- Rear cap of a servo motor. It keeps the encoder dry (IP67) and carries the plug socket. Distances run rearward from its joint with the rear bracket. Angles run anticlockwise from the right, seen from the bracket with the socket on top.
- Bracket: spigot 78.97 mm, 4.5 long, with a 1.5 mm O-ring; M4 threads on a 94 mm circle at 60° and every 90°. Other screw heads, 7 mm across, stand slightly proud at 30° and every 90°.
- Inside: a steel cup, 55 mm across, reaches to 19 mm; leads run round it out to radius 38.
- Socket: on a flat 44.8 mm above the axis, centred at 9.7 mm. Its foot is 35 x 20, set 1.2 further back, with four M2 screws at 30.6 x 16. A 19.4 x 7.6 skirt with the leads goes down through the flat.
- Socket gasket: 26 x 16, 3 wide, 1.5 thick, to be pressed to 1.15.
- Room: 30 mm of length within a 90 mm square. 10,000 a year.

The cover must be tight, stiff under a plug that is pulled and pushed, and hold small threads, so I die-cast it in A380. It draws straight off its core; only the window under the socket needs a slide.

It is a round cup, 21.5 mm long with a 2 mm floor, which leaves 0.5 mm behind the steel cup. A flange 4.5 thick takes the four M4 screws and is notched round the bracket's own screw heads. The mouth is bored to 79 for the O-ring.

The pad is 36.6 wide, just over the socket's foot, and milled flat at 44.8. A seat 1.15 deep sets the gasket's squeeze at 0.35 mm, metal to metal, and is 0.45 wider all round so the rubber can spread. The M2 holes are blind, with 4.4 mm of thread, so they make no leak. The outside is painted.

The model, in CadQuery:

```python
"""Encoder cover. z = 0 is its joint with the rear bracket; rearward is -z, and y is up, toward the socket.

FRAME_Z, REAR_Z, COVER_Z and SOCKET_Z are counted from the motor's mounting face instead."""

import math
import cadquery as cq

FLANGE = 90
ARM_W = 56.5  # the four flat sides
ARM_R = 2
WAIST_D = 89  # the tube between them, which the heads of the mounting screws pass
WAIST_R = 4
FRONT_L = 14
FRAME_L = 73.5
REAR_L = 10
COVER_L = 21.5
FRAME_Z = -FRONT_L
REAR_Z = FRAME_Z - FRAME_L
COVER_Z = REAR_Z - REAR_L
SCREW_CIRCLE = 94
FRONT_SCREW_A = 60  # front and cover screws stand on one side of each flat,
REAR_SCREW_A = 30  # the rear screws on the other
CLEAR = {2: 2.4, 3: 3.4, 4: 4.5, 5: 5.5, 6: 6.6}  # clearance holes, ISO 273
PITCH = {2: 0.4, 3: 0.5, 4: 0.7, 5: 0.8}
STOCK = 0.5  # on machined faces
DRAFT = 1
CORE_DRAFT = 2
CAST_R = 1
COVER_SPIGOT_D = 79
LEAD_IN = 0.5
EDGE = 0.3
TAP_RUN_OUT = 3  # pitches of plain hole under a thread
NOTCH_R = 4.5  # round the head of each rear screw
COVER_FLANGE = 89.5
COVER_FLANGE_T = 4.5
COVER_FLANGE_R = 0.5  # its rear edge
CUP_D = 83.2  # at its root
CUP_R = 2
CUP_ROOT_R = 0.7
COVER_WALL = 2
COVER_BORE_L = 6  # it runs out well inside the pad's window
PAD_W = 36.6
PAD_TOP = 44.8
PAD_EDGE = 1
SOCKET_Z = -107.2  # the receptacle's middle
PAD_WINDOW = (20.4, 9.4, 2)  # length, width, corner
GASKET = (26, 16, 4)
GASKET_SEAT = 1.15
GASKET_ROOM = 0.45
PAD_TAP_DEPTH = 4.4
BASE_AT = 1.2
BASE_SCREWS = (30.6, 16)


def tan(degrees):
    return math.tan(math.radians(degrees))


def polar(radius, angle):
    return radius * math.cos(math.radians(angle)), radius * math.sin(math.radians(angle))


def circle_of(radius, count, start):
    return [polar(radius, start + 360 * k / count) for k in range(count)]


FRONT_SCREWS = circle_of(SCREW_CIRCLE / 2, 4, FRONT_SCREW_A)
REAR_SCREWS = circle_of(SCREW_CIRCLE / 2, 4, REAR_SCREW_A)
SOCKET_SCREWS = [(i * BASE_SCREWS[0] / 2, BASE_AT + j * BASE_SCREWS[1] / 2) for i in (-1, 1) for j in (-1, 1)]
PAD_PLANE = cq.Plane(origin=(0, PAD_TOP, SOCKET_Z - COVER_Z), xDir=(1, 0, 0), normal=(0, 1, 0))  # on the cover


def revolved(*points):
    """A section revolved about z, through (radius, z) points."""
    return cq.Workplane("XZ").polyline(points).close().revolve(360, (0, 0, 0), (0, 1, 0))


def cross_outline(size, inset=0):
    """The housing's section: four flats on a tube, with room in the corners for the mounting screws."""
    length = size - 2 * inset
    width = ARM_W + length - FLANGE
    return (
        cq.Sketch()
        .circle((WAIST_D + length - FLANGE) / 2)
        .rect(length, width)
        .rect(width, length)
        .clean()
        .vertices("not (>X or <X or >Y or <Y)")
        .fillet(WAIST_R + inset)
        .reset()
        .vertices(">X or <X or >Y or <Y")
        .fillet(ARM_R - inset)
        .reset()
    )


def rounded(size, inset=0):
    length, width, corner = size
    return cq.Sketch().rect(length - 2 * inset, width - 2 * inset).vertices().fillet(corner - inset).reset()


def tapped_hole(thread, depth):
    """A blind thread going down from z = 0, with the drill's run-out and point."""
    core, end = (thread - PITCH[thread]) / 2, -depth - TAP_RUN_OUT * PITCH[thread]
    return revolved((0, 0), (thread / 2, 0), (thread / 2, -depth), (core, -depth), (core, end), (0, end - core * tan(20)))


def screw_notch(floor):
    """The notch at a rear screw, open to the corner of its arm, from its floor to the rear."""
    x, y = REAR_SCREWS[0]
    size = (4 * NOTCH_R, 4 * NOTCH_R, NOTCH_R)
    depth = COVER_FLANGE_T + 2 * STOCK
    return (
        cq.Workplane("XY", origin=(x + NOTCH_R, y + NOTCH_R, floor))
        .placeSketch(
            rounded(size),
            rounded(size, -depth * tan(CORE_DRAFT)).moved(cq.Location((0, 0, -depth))),
        )
        .loft(ruled=True)
    )


def pad_window():
    """The way from the pad into the cover; a slide forms it."""
    depth = PAD_TOP / 4
    return (
        cq.Workplane(PAD_PLANE)
        .workplane(offset=2 * STOCK)
        .placeSketch(
            rounded(PAD_WINDOW, -EDGE),
            rounded(PAD_WINDOW, depth * tan(CORE_DRAFT) - EDGE).moved(cq.Location((0, 0, -depth))),
        )
        .loft(ruled=True)
    )


def cover_casting():
    cup_end = CUP_D / 2 - (COVER_L - COVER_FLANGE_T) * tan(DRAFT)
    cup = (
        revolved((0, -COVER_FLANGE_T), (CUP_D / 2, -COVER_FLANGE_T), (cup_end, -COVER_L), (0, -COVER_L))
        .edges("<Z")
        .fillet(CUP_R)
    )
    thickness = COVER_FLANGE_T + STOCK
    flange = (
        cq.Workplane("XY", origin=(0, 0, STOCK))
        .placeSketch(
            cross_outline(COVER_FLANGE),
            cross_outline(COVER_FLANGE, thickness * tan(CORE_DRAFT)).moved(cq.Location((0, 0, -thickness))),
        )
        .loft(ruled=True)
        .faces("<Z")
        .edges()
        .fillet(COVER_FLANGE_R)
    )
    casting = (
        flange.union(cup)
        .edges("%CIRCLE")
        .filter(lambda e: abs(e.radius() - CUP_D / 2) < 0.01)
        .fillet(CUP_ROOT_R)
    )
    notch = screw_notch(STOCK)
    for k in range(4):
        casting = casting.cut(notch.rotate((0, 0, 0), (0, 0, 1), 90 * k))
    return casting.union(connector_pad()).cut(cover_hollow()).cut(pad_window())


def connector_pad():
    return (
        cq.Workplane("XY", origin=(0, PAD_TOP + STOCK + EDGE - PAD_TOP / 8, STOCK))
        .rect(PAD_W, PAD_TOP / 4)
        .extrude(-COVER_L - STOCK, taper=DRAFT)
        .faces("<Z")
        .edges("|Y")
        .chamfer(PAD_EDGE)
    )


def cover_hollow():
    radius, floor = COVER_SPIGOT_D / 2 - EDGE, COVER_WALL - COVER_L
    end = radius - (STOCK - floor) * tan(CORE_DRAFT)
    return revolved((0, STOCK), (radius, STOCK), (end, floor), (0, floor)).edges("<Z").fillet(CAST_R)


bore = COVER_SPIGOT_D / 2
cover = (
    cover_casting()
    .cut(revolved((0, 1), (FLANGE, 1), (FLANGE, 0), (bore + LEAD_IN, 0), (bore, -2 * LEAD_IN), (bore, -COVER_BORE_L), (0, -COVER_BORE_L)))
    .cut(cq.Workplane(PAD_PLANE).box(FLANGE / 2, 2 * COVER_L, 2, centered=(True, True, False)))
    .cut(cq.Workplane(PAD_PLANE).placeSketch(rounded(GASKET, -GASKET_ROOM)).extrude(-GASKET_SEAT))
)
socket_hole = tapped_hole(2, PAD_TAP_DEPTH).val()
for x, y in SOCKET_SCREWS:
    cover = cover.cut(cq.Workplane(obj=socket_hole.moved(PAD_PLANE.location * cq.Location((x, y, 0)))))
cover = cover.cut(
    cq.Workplane("XY", origin=(0, 0, STOCK)).pushPoints(FRONT_SCREWS).circle(CLEAR[4] / 2).extrude(-COVER_L - 2 * STOCK)
)

result = cover
```
